In a small three-jaw chuck, one hand-turned ring moves all the jaws together. That ring is yours. Heights are from the rear face of the chuck's disc, negative away from the work.

It turns on a hub of 27.97 mm. Behind it a washer, 42 mm across, has its front face at -10.1, and 0.1 mm of play is wanted at each end. The jaws' undersides are at +0.2. Their teeth reach down to -2.2, are 2.3 mm thick and 4.5 mm apart, with both faces rounded to 15 mm, and stand 1.5 mm further on from jaw to jaw. One turn moves the jaws by 4.5 mm.

Users spin it with their fingers, then tighten it with a loose 5 mm bar and up to 10 N m, from whatever position it has reached. Each jaw then pushes back with about 750 N, and the ring must not creep. The machine's table can be as near as 44 mm to the axis. 600 a year, for use among dust and chips.

The jaws' teeth fix the spiral: a rib 2 mm wide at 4.5 mm pitch leaves 2.5 mm for a 2.3 mm tooth. It makes 3.2 turns, milled as a chain of arcs, and is 2.4 mm high, with 0.3 mm between its floor and the teeth. At its smallest radius, 15.5 mm, it climbs 4.5 mm in 97 mm, or 2.6°, so friction holds it. A tooth rounded to 15 mm touches the wider turns only along an upright line, whose middle is 1.35 mm above the rib's root, and its load spreads to about 3.5 mm of root. If one tooth takes a jaw's whole 750 N, it bends the root to 750 x 1.35 / (3.5 x 2² / 6) = 430 MPa. This steel yields at about 700 MPa, so it bears that, with 1.6 times in hand, but not at its ends. The scroll's 61 mm edge thins the rib's outer 100° from 2 mm to 0.75 mm, where the same load would bend the root to about 750 x 1.35 / (3.5 x 0.75² / 6) = 3100 MPa, and at the inner end the load can spread only one way. So the rib's inner flank must be milled 0.1 mm back over its outer 100° and its inner 15°. At every opening each jaw has another tooth on the rest of the rib, which then takes the load.

The ring is turned from 42CrMo4 at about 30 HRC, which stands the sliding teeth, and is blackened. Its 28 mm bore has 0.03 mm of play on the hub.

For fingers there is a serrated grip, 68 mm across and 7.5 mm wide. For the bar there are six holes, 8 mm deep, so one is never more than 30° from where the user wants it. A recess of 49 mm, 1 mm deep, takes in part of the washer's thickness and keeps the chuck short.

The part in build123d (millimetres):

```python
"""Scroll ring."""

from math import cos, pi, radians, sin, tan
from build123d import *

CARBIDE_POINT, HSS_POINT = 140, 118
EDGE = 0.5  # lead-in on bores and shaft ends
HUB_D = 28
END_PLAY = 0.1
BAR_D = 5
RING_BAR_SINK = 6
RING_BARS = 6
RING_BAR_DEPTH = 8
RING_D, RING_T, RING_EDGE, RING_L, SCROLL_D, RECESS_D, RECESS_DEPTH = 68, 7.5, 0.5, 11, 61, 49, 1
GRIP_MODULE, GRIP_FLANK = 0.4, 25  # the ring's straight knurl is hobbed
SCROLL_PITCH, RIB_W, RIB_H, RIB_END_R, RIB_ARCS, ARCS_A_TURN = 4.5, 2, 2.4, 29.75, 19, 6
RIB_END_ANGLE = -80  # from the first bar hole


def polar(r, angle, centre=(0, 0)):
    return centre[0] + r * cos(radians(angle)), centre[1] + r * sin(radians(angle))


def radial(r, angle, z):
    """A plane at radius r that looks away from the Z axis."""
    return Plane((*polar(r, angle), z), x_dir=(0, 0, 1), z_dir=(*polar(1, angle), 0))


def half_section(points):
    """A sketch of (radius, z) corners, to revolve about Z."""
    with BuildSketch(Plane.XZ) as section:
        with BuildLine():
            Polyline(*points, close=True)
        make_face()
    return section.sketch


def point_depth(d, point=CARBIDE_POINT):
    return d / 2 / tan(radians(point / 2))


def blind_hole(d, depth, sink, drill_d=None, drill_depth=None, point=CARBIDE_POINT):
    """A countersunk blind hole along -Z, to subtract; a tapped one goes on at its drill's size."""
    drill_d, drill_depth = drill_d or d, drill_depth or depth
    deeper = [(drill_d / 2, -depth), (drill_d / 2, -drill_depth)] if drill_depth > depth else []
    with BuildPart() as hole:
        revolve(half_section([(0, 0), (sink / 2, 0), (d / 2, (d - sink) / 2), (d / 2, -depth), *deeper, (0, -drill_depth - point_depth(drill_d, point))]), Axis.Z)
    return hole.part


def grooves(count, r, depth, floor, flank):
    """A sketch of straight-flanked grooves round a rim of radius r, with one on +X."""
    rise = 1.1 * depth
    mouth = floor / 2 + rise * tan(radians(flank))
    with BuildSketch() as gaps:
        with PolarLocations(r - depth, count):
            Polygon((0, -floor / 2), (rise, -mouth), (rise, mouth), (0, floor / 2), align=None)
    return gaps.sketch


RING_BAR_ANGLES = [k * 360 / RING_BARS for k in range(RING_BARS)]
RING_BAR_Z = -RING_L + RING_T / 2
SERRATIONS = round(RING_D / GRIP_MODULE) - 2
SCROLL_FLOOR = -END_PLAY - RIB_H


def spiral_arc(k, out):
    """Centre, radius, first and last angle of the k-th arc inward of the spiral that lies out beyond the rib's inner flank."""
    step, sweep = SCROLL_PITCH / ARCS_A_TURN, 360 / ARCS_A_TURN
    start = RIB_END_ANGLE + k * sweep
    return polar(step / 2 / sin(radians(sweep / 2)), start + sweep / 2 - 90), RIB_END_R + out - step * (k + 0.5), start, start + sweep


r, bore, back, front = RING_D / 2, HUB_D / 2, -RING_L, -RING_L + RING_T
floor = back + RECESS_DEPTH
serrations = grooves(SERRATIONS, r, 2.25 * GRIP_MODULE, GRIP_MODULE * (pi / 2 - 2.5 * tan(radians(GRIP_FLANK))), GRIP_FLANK)
bar_hole = blind_hole(BAR_D, RING_BAR_DEPTH, RING_BAR_SINK, point=HSS_POINT)
with BuildPart() as ring:
    revolve(half_section([(bore + EDGE, floor), (RECESS_D / 2 - RECESS_DEPTH, floor), (RECESS_D / 2, back), (r - RING_EDGE, back), (r, back + RING_EDGE),
                          (r, front - RING_EDGE), (r - RING_EDGE, front), (SCROLL_D / 2, front), (SCROLL_D / 2, SCROLL_FLOOR),
                          (bore + EDGE, SCROLL_FLOOR), (bore, SCROLL_FLOOR - EDGE), (bore, floor + EDGE)]), Axis.Z)
    with BuildSketch(Plane.XY.offset(SCROLL_FLOOR)):
        with BuildLine():
            inner, outer = ([CenterArc(c, radius, a, b - a) for c, radius, a, b in (spiral_arc(k, out) for k in range(RIB_ARCS))] for out in (0, RIB_W))
            Line(inner[0] @ 0, outer[0] @ 0)
            Line(inner[-1] @ 1, outer[-1] @ 1)
        make_face()
        Circle(SCROLL_D / 2, mode=Mode.INTERSECT)
    extrude(amount=RIB_H)
    with BuildSketch(Plane.XY.offset(back)):
        add(serrations)
    extrude(amount=RING_T, mode=Mode.SUBTRACT)
    with Locations(*[radial(r, angle, RING_BAR_Z) for angle in RING_BAR_ANGLES]):
        add(bar_hole, mode=Mode.SUBTRACT)

result = ring.part
```
